After a battery cell has been filled, its filling hole gets a metal cap welded over it. Any electrolyte on the rim would spoil that weld, so something must stop the hole first. Heights are from the seat round the hole.

- Hole: 3 mm across, 1.4 mm long downwards from the seat, in aluminium.
- Above the seat: a round well, 5.4 mm across. The cap's underside closes it at +1.0 mm and must not be lifted.
- Below the hole: free space to -8 mm.
- Pushed in from above by a machine, without tools inside the cell; it must not fall through.
- Meets carbonate electrolyte, and brief heat from the weld.
- Needed: 2,000,000 a year, at very low cost.

Rubber seals a plain hole without thread or fine tolerance, and EPDM tolerates the carbonates. The shank is 3.6 mm across, so the 3 mm hole squeezes it by 17%. Its straight part is 2 mm long, more than the hole's 1.4, so the rubber fills the whole bore and bulges a little beneath it, which helps to hold the plug in.

From there it tapers over another 2 mm to a 2.4 mm tip, which enters the hole with 0.3 mm to spare all round and centres itself under the pusher.

A head 5 mm across and 0.8 mm thick stops it on the seat. The head has 0.2 mm of room at its side, and 0.2 mm above it to the cap, so it neither lifts the cap nor touches metal at the seam.

It is compression-moulded, parted under the head, where the flash does no harm to the shank's sealing face.

CAD program (FreeCAD, mm):

```python
"""Fill plug."""

import FreeCAD as App
import Part
from FreeCAD import Vector

PLUG_D, PLUG_L, PLUG_TIP_D, PLUG_HEAD_D, PLUG_HEAD_H = 3.6, 4, 2.4, 5, 0.8  # free; squeezed 17 % in the fill hole

profile = Part.makePolygon([
    Vector(0, 0, -PLUG_L),
    Vector(PLUG_TIP_D / 2, 0, -PLUG_L),
    Vector(PLUG_D / 2, 0, -PLUG_L / 2),
    Vector(PLUG_D / 2, 0, 0),
    Vector(PLUG_HEAD_D / 2, 0, 0),
    Vector(PLUG_HEAD_D / 2, 0, PLUG_HEAD_H),
    Vector(0, 0, PLUG_HEAD_H),
    Vector(0, 0, -PLUG_L),
])
plug = Part.Face(profile).revolve(Vector(0, 0, 0), Vector(0, 0, 1), 360)

result = plug
Part.show(result)
```
